- Top plate of a small robot car, on which buyers mount their own add-ons. One per car, 20,000 cars a year.
- It rests on four posts, 4.8 mm across flats and tapped M3. From its middle (x right, y forward) they stand at (−22, −51.5), (33, −51.5) and (±32.5, 38.5).
- Add-ons come with M3 screws at all sorts of spacings. Their leads, with plugs up to 9.9 × 4.5 mm, come up near the middle.
- At least 110 mm across, at most 150.
- Carries 2.5 N in use; a hand may press on the middle with 50 N.
- The mounting pattern is revised every year, without paying for a tool.
- Used indoors, posted flat.

Add-ons of unknown spacing need slots rather than a grid of holes, and a yearly revision needs a cut that costs no tool. That leads to 3 mm acrylic sheet, laser-cut to a 133 mm circle.

The slots are 3.2 mm wide for M3 and run across the deck in rows. Two of the slots also take the rear post screws; the front posts have round holes. A 19 mm hole in the middle passes the plugs.

Slots cost strength. Across the middle, the hole and two slots leave 35.6 mm of material. A hand's 50 N over the 90 mm between posts makes 50 × 90 / 4 = 1,125 N mm. On 35.6 × 3² / 6 = 53 mm³ that is 21 MPa, about a third of acrylic's strength before the slot ends concentrate it. An overloaded deck will crack there. The thinnest edge, 1.8 mm, is outside the short slots at the rear.

The model, in FreeCAD:

```python
"""Upper deck."""

import FreeCAD as App
import Part
from FreeCAD import Vector

SIDES = (1, -1)  # right, left
M3_CLEAR = 3.2
SHEET, DECK_D = 3, 133
NEAR_POST_Y, NEAR_POST_IN, NEAR_POST_OUT, FAR_POST_X, FAR_POST_Y = -51.5, 22, 33, 32.5, 38.5
FAR_POSTS = [(s * FAR_POST_X, FAR_POST_Y) for s in SIDES]
UPPER_HOLE_D = 19
PAIRED_SLOTS = [(-22.5, 21, 57), (-13, 22, 57), (0, 21, 57), (10, 20, 56), (19.5, 16, 55), (58, 15, 21), (NEAR_POST_Y, NEAR_POST_OUT, 36.5)]  # y, from x, to x
SINGLE_SLOTS = [(-57.5, -19, 19), (NEAR_POST_Y, -NEAR_POST_IN, NEAR_POST_IN), (-37, -20, 20), (32, -50, -19), (32, 28, 50), (44, -19, 19)]
UPPER_HOLES = [(-33, -35.5), (33, -35.5), (15.5, 32), (21.5, 30)]


def slot(y, a, b):
    x0, x1 = min(a, b), max(a, b)
    r = M3_CLEAR / 2
    wire = Part.Wire([
        Part.LineSegment(Vector(x0, y - r, 0), Vector(x1, y - r, 0)).toShape(),
        Part.Arc(Vector(x1, y - r, 0), Vector(x1 + r, y, 0), Vector(x1, y + r, 0)).toShape(),
        Part.LineSegment(Vector(x1, y + r, 0), Vector(x0, y + r, 0)).toShape(),
        Part.Arc(Vector(x0, y + r, 0), Vector(x0 - r, y, 0), Vector(x0, y - r, 0)).toShape(),
    ])
    return Part.Face(wire).extrude(Vector(0, 0, SHEET))


slots = SINGLE_SLOTS + [(y, s * a, s * b) for y, a, b in PAIRED_SLOTS for s in SIDES]
cutouts = [Part.makeCylinder(UPPER_HOLE_D / 2, SHEET)]
cutouts += [slot(y, a, b) for y, a, b in slots]
cutouts += [Part.makeCylinder(M3_CLEAR / 2, SHEET, Vector(x, y, 0)) for x, y in UPPER_HOLES + FAR_POSTS]
deck = Part.makeCylinder(DECK_D / 2, SHEET).cut(cutouts)

result = deck
Part.show(result)
```
